Background: part of a robot's top deck lies over a bay that drains freely, so it needn't seal. Two arm actuators come up through it, and a loudspeaker stands on it.

Requirements, in mm, with x = 0 at the rear seam, running forward, and y from the centreline:
- Cover x 0 to 176, y ±165. The hull sides, with bars behind them, carry it from y 144 outward. M6 threads at x = 20 and 120, y ±151.5.
- The actuators sweep everything from x = 38 to the front seam, within y ±44.
- The loudspeaker weighs 0.45 kg. Its two M6 screws stand at x = 134, y 92 and 120. It comes off from above, with no access below.
- A hand may lean on the slot's edge with 100 N.
- Outdoors; edges safe to touch.
- 40 robots a year, one each.

The actuators leave a plate with an open slot, and so two tongues that hang inward from the hull sides. Leaning on a tongue is the load that sets the thickness.

The slot runs from x = 25 out through the front edge and is 94 mm wide, 3 mm clear of the actuators on each side. Each tongue then overhangs its support by 97 mm. In 2.5 mm 5052 sheet, 100 N at the edge spread over 150 mm gives 100 x 97 / 156 = 62 MPa and about 2 mm of sag, which does no harm over an open bay. A flat laser blank is enough. The slot's inner corners have a 6 mm radius.

Two 8.75 mm holes take M6 clinch nuts for the loudspeaker, as nobody can reach a loose nut below. The four fixing holes are 7 mm, with play for a welded hull. Edges are broken by 0.3 mm before painting.

The part in CadQuery (millimetres):

```python
"""Middle deck. Here x = 0 lies 140 ahead of the rear seam, from which the brief measures; z = 0 is the underside."""

import cadquery as cq

SIDES = (-1, 1)  # right, left
CLEAR = {3: 3.4, 4: 4.5, 5: 5.5, 6: 6.6, 8: 9, 10: 11}
CLINCH_HOLE = 8.75
HULL_Y = 165
SIDE_T = 6
HATCH_T = 2.5
INNER_Y = HULL_Y - SIDE_T
STEP_X = -140
LEDGE = 15
SEAM_X = 36
LEDGE_Y = INNER_Y - LEDGE / 2
MID_SCREWS = (-120, -20)
SLOT_XS = (-115, 54)
SLOT_Y = 47
HORN_AT = (16, 106)
HORN_SCREWS = [(-22, -14), (-22, 14)]


def oblong(xs, half_y, radius):
    """A plate between two x, centred on y = 0, with rounded corners."""
    return (
        cq.Workplane("XY")
        .center((xs[0] + xs[1]) / 2, 0)
        .rect(xs[1] - xs[0], 2 * half_y)
        .extrude(HATCH_T)
        .edges("|Z")
        .fillet(radius)
    )


def on_ledges(xs):
    return [(x, s * LEDGE_Y) for x in xs for s in SIDES]


def deck_plate(xs, screws, notch):
    return (
        oblong((xs[0] + 0.5, xs[1] - 0.5), HULL_Y, 2)
        .cut(oblong(notch, SLOT_Y, 6))
        .faces(">Z")
        .workplane(origin=(0, 0, 0))
        .pushPoints(screws)
        .hole(CLEAR[6] + 0.4)
    )


deck = (
    deck_plate((STEP_X, SEAM_X), on_ledges(MID_SCREWS), SLOT_XS)
    .faces(">Z")
    .workplane(origin=(0, 0, 0))
    .pushPoints([(HORN_AT[0] + a, HORN_AT[1] + b) for a, b in HORN_SCREWS])
    .hole(CLINCH_HOLE)
)

result = deck
```
